- Outer side plate of a rubber-track unit; it holds the outboard ends of rollers and rocker pins.
- Datum: idler axle; distances are rearward, then up.
- Fixed rollers, M16 bolts: (825, −188) and (825, +203).
- Rocker pins, 25 mm: (475, −115) and (1,175, −115). Each keeper takes two M6 screws 44 apart, 24.5 above its pin.
- The idler's bolt head, 28 across corners, passes through this plate's plane and moves from 23 forward to 37 back.
- Spring abutment, from −80 to +89 in height, joins it at 872 to 892; the 36 mm tension nut behind it is set from outside.
- Sprocket centre (1,597, +14), radius 294; it comes off outward.
- One rocker can carry 14 kN, half of it here.
- Mud and stones. 50 a year.

Everything on this plate is a hole or an edge in one plane, so it is a flat laser-cut blank of 8 mm S355. The M6 and M8 holes are then tapped. The rocker pins' holes need more: a pin measures 24.92 mm, and neither cutting nor welding holds 0.08 mm of play. They are cut at 24 mm, and bored to 25 in line with the inner plate's after welding. A rocker pin presses 7 kN on 25 × 8 mm, or 35 MPa.

The front is a fork. Its slot is 34 high and runs 60 behind the axle, so the idler's bolt head has 3 mm above and below and never reaches the end. Two ears reach up and down to the fixed rollers, and the plate between them stays 240 high.

A 200 × 90 window lets a spanner onto the tension nut, with M8 threads at each end for a cover. It interrupts the abutment's weld, but 79 mm of height remains to weld.

The plate stops 298 short of the sprocket's centre. That clears the teeth by 4 mm, so the sprocket slides off with the frame in place.

The part in CadQuery (millimetres):

```python
"""Outer frame. The idler's axle, the brief's datum, is at y = 350, z = 315; y runs rearward and z up."""

import math
import cadquery as cq

CLEAR = {3: 3.4, 4: 4.5, 5: 5.5, 6: 6.6, 8: 9, 10: 11, 12: 13.5, 16: 17.5}
PIN_D = 25
KEEPER_BITE = 4
KEEPER_HOLES = 44
PITCH = 52.5
LINKS = 94
TEETH = 34
BELT_IN = 12
LUG_TOP = 45
IDLER_R, SPROCKET_R = 270, TEETH * PITCH / (2 * math.pi)  # to the cords
IDLER = (350, IDLER_R + LUG_TOP)
WHEELBASE = (LINKS * PITCH - math.pi * (IDLER_R + SPROCKET_R)) / 2  # a first value, which the rise of the top run shortens
WHEELBASE -= (SPROCKET_R - IDLER_R) ** 2 / WHEELBASE
SPROCKET = (IDLER[0] + WHEELBASE, SPROCKET_R + LUG_TOP)
RUN_RISE = 2 * math.degrees(math.atan((SPROCKET_R - IDLER_R) / WHEELBASE))
FRAME_OUT_T = 8
FRAME_LOW = 170
FRAME_TOP = 410
ROLLER_D = 140
ROLLER_Z = LUG_TOP + BELT_IN + ROLLER_D / 2
BOGIE_Y = (825, 1525)
BOGIE_Z = 200
MID_Y = sum(BOGIE_Y) / 2
CARRIER_Z = IDLER[1] + (MID_Y - IDLER[0]) * math.tan(math.radians(RUN_RISE)) + (IDLER_R - BELT_IN - ROLLER_D / 2) / math.cos(math.radians(RUN_RISE))
RECOIL = 20
SERVICE_Y, SERVICE_SCREWS = 1305, 240


def outline(*corners):
    """A polygon through corners (u, v, radius), each of them rounded."""
    points = [(u, v) for u, v, radius in corners]
    sketch = cq.Sketch().polygon([*points, points[0]])
    for u, v, radius in corners:
        sketch = sketch.reset().vertices(cq.selectors.NearestToPointSelector((u, v, 0))).fillet(radius)
    return sketch.reset()


def pair(u):
    return (-u, u)


def keeper_holes(pin, d):
    """The two screws of a keeper that lies above its pin."""
    return [(pin[0] + v, pin[1] + d / 2 - KEEPER_BITE + 16) for v in pair(KEEPER_HOLES / 2)]


def roller_places():
    """The two rollers that are fixed to the frame: the middle one below and the carrier above."""
    return [(MID_Y, ROLLER_Z), (MID_Y, CARRIER_Z)]


def frame_outline(tail):
    """A side of the track frame: a fork for the idler, an ear for each fixed roller, and the given rear end."""
    y, z = IDLER
    return [(y - 70, z + 78, 25), (y + 200, FRAME_TOP, 60), (MID_Y - 110, FRAME_TOP, 30), (MID_Y - 35, CARRIER_Z + 34, 30), (MID_Y + 35, CARRIER_Z + 34, 30), (MID_Y + 110, FRAME_TOP, 30), *tail,
            (MID_Y + 80, FRAME_LOW, 20), (MID_Y + 32, ROLLER_Z - 32, 25), (MID_Y - 32, ROLLER_Z - 32, 25), (MID_Y - 80, FRAME_LOW, 20), (y + 270, FRAME_LOW, 60), (y - 70, z - 78, 25),
            (y - 70, z - 17, 6), (y + RECOIL + 40, z - 17, 16), (y + RECOIL + 40, z + 17, 16), (y - 70, z + 17, 6)]


end = SPROCKET[0] - 298
plate = (
    cq.Workplane("YZ")
    .placeSketch(outline(*frame_outline([(end, FRAME_TOP, 40), (end, FRAME_LOW, 40)])))
    .extrude(FRAME_OUT_T)
    .pushPoints(roller_places()).circle(CLEAR[16] / 2).cutBlind(FRAME_OUT_T)
    .pushPoints([(y, BOGIE_Z) for y in BOGIE_Y]).circle(PIN_D / 2).cutBlind(FRAME_OUT_T)
    .pushPoints([h for y in BOGIE_Y for h in keeper_holes((y, BOGIE_Z), PIN_D)]).circle(6 / 2).cutBlind(FRAME_OUT_T)
    .pushPoints([(SERVICE_Y + v, IDLER[1]) for v in pair(SERVICE_SCREWS / 2)]).circle(8 / 2).cutBlind(FRAME_OUT_T)
)

# for the spanner on the tension nut
window = (
    cq.Workplane("YZ", origin=(0, SERVICE_Y, IDLER[1]))
    .rect(SERVICE_SCREWS - 40, 90)
    .extrude(FRAME_OUT_T)
    .edges("|X").fillet(20)
)

result = plate.cut(window)
```
